An installer's four AC conductors, 400 V and up to 40 A, meet the inverter's own wires on four brass links, and this part carries the links on an earthed steel plate 2 mm thick. From its centre, the links lie at x = ±7.5 and ±22.5 mm; each is 10 × 34 × 6 mm, with M5 lug screws 11 mm to either side of its middle whose tips stand up to 1.8 mm out below, and a 2.9 × 13 mm tapping screw between them. Two 2.9 × 9.5 mm tapping screws come up through the plate at x = ±15 mm, the next block's centre is 67 mm away, a guard lies 33 mm above the plate, and poles need 5.5 mm of air and 6.3 mm of creepage; 150,000 are needed a year.

Links 10 mm wide at 15 mm pitch leave only 5 mm between poles, less than the 5.5 mm required, so barriers have to part them. They rise 15 mm from the deck, 9 mm above the links, and also stop a link or lug that turns with its screw.

The block is 63 × 40 mm, with its deck 12 mm and its barriers 27 mm above the plate. It is cored from below to 2 mm walls, so that it cools evenly. Under the deck, closed wells 4.5 mm deep take the M5 tips, and blind bosses take the links' tapping screws, so no live screw faces the earthed plate. Two further bosses reach down to the plate for the fixing screws.

Glass-filled, flame-retardant PBT bears the screws' clamping and the warmth of the joints. Walls, bosses and wells are drafted for a simple two-part mould.

The model, in CadQuery:

```python
"""Terminal block. A four-pole barrier block, cored from below. Closed wells take the tips of the terminal screws, blind bosses the links' screws and its own."""

import math

import cadquery as cq

MOULD_R = 0.6
POLE_PITCH = 15
BLOCK_W, BLOCK_L, BLOCK_DECK, BLOCK_H, BLOCK_WALL = 63, 40, 12, 27, 2
BOSS_D, WELL_D, WELL_DEEP, LINK_PILOT = 6, 6, 4.5, 8
TAPPING_PILOT = 2.4
POLES = [(i - 1.5) * POLE_PITCH for i in range(4)]
LINK_SPAN = 22


def around(centres, offsets):
    return [(c[0] + u, c[1] + v) for c in centres for u, v in offsets]


def drafted_block(width, length, height):
    outline = cq.Sketch().rect(width, length).vertices().fillet(1)
    return cq.Workplane("XY").placeSketch(outline).extrude(height, taper=1)


def block_hollow():
    hollow = drafted_block(BLOCK_W - 2 * BLOCK_WALL, BLOCK_L - 2 * BLOCK_WALL, BLOCK_DECK - BLOCK_WALL)
    return hollow.faces(">Z").edges().fillet(MOULD_R)


w, hollow, ceiling = BLOCK_WALL, block_hollow(), BLOCK_DECK - BLOCK_WALL
poles, feet = [(x, 0) for x in POLES], [(-POLE_PITCH, 0), (POLE_PITCH, 0)]
wells = around(poles, [(0, -LINK_SPAN / 2), (0, LINK_SPAN / 2)])

block = drafted_block(BLOCK_W, BLOCK_L, BLOCK_H).cut(hollow)

bay_top = (POLE_PITCH - 0.75 * w) / 2
bay_floor = bay_top - (BLOCK_H - BLOCK_DECK) * math.tan(math.radians(1))
bay = (
    cq.Workplane("XZ")
    .polyline([(-bay_floor, BLOCK_DECK), (bay_floor, BLOCK_DECK), (bay_top, BLOCK_H), (-bay_top, BLOCK_H)])
    .close()
    .extrude(BLOCK_L / 2, both=True)
    .edges("|Y and <Z")
    .fillet(MOULD_R)
)
for x in POLES:
    block = block.cut(bay.translate((x, 0, 0)))

for places, d, height in ((feet, BOSS_D, ceiling), (poles, BOSS_D, LINK_PILOT - w / 4), (wells, WELL_D + 1.75 * w, WELL_DEEP)):
    bosses = cq.Workplane("XY", origin=(0, 0, ceiling)).pushPoints(places).circle(d / 2).extrude(-height, taper=1)
    block = block.union(bosses)
# the round edges where the bosses meet the ceiling
block = block.edges().filter(lambda e: e.IsClosed() and abs(e.Center().z - ceiling) < 1e-3).fillet(MOULD_R)

for places, d, level, depth in ((feet, TAPPING_PILOT, 0, 9.5), (poles, TAPPING_PILOT, BLOCK_DECK, -LINK_PILOT), (wells, WELL_D, BLOCK_DECK, -WELL_DEEP)):
    pins = (
        cq.Workplane("XY", origin=(0, 0, level))
        .pushPoints(places)
        .circle(d / 2)
        .extrude(depth, taper=0.6)
        .faces(">Z" if depth > 0 else "<Z")
        .edges()
        .fillet(MOULD_R)
    )
    block = block.cut(pins)

result = block
```
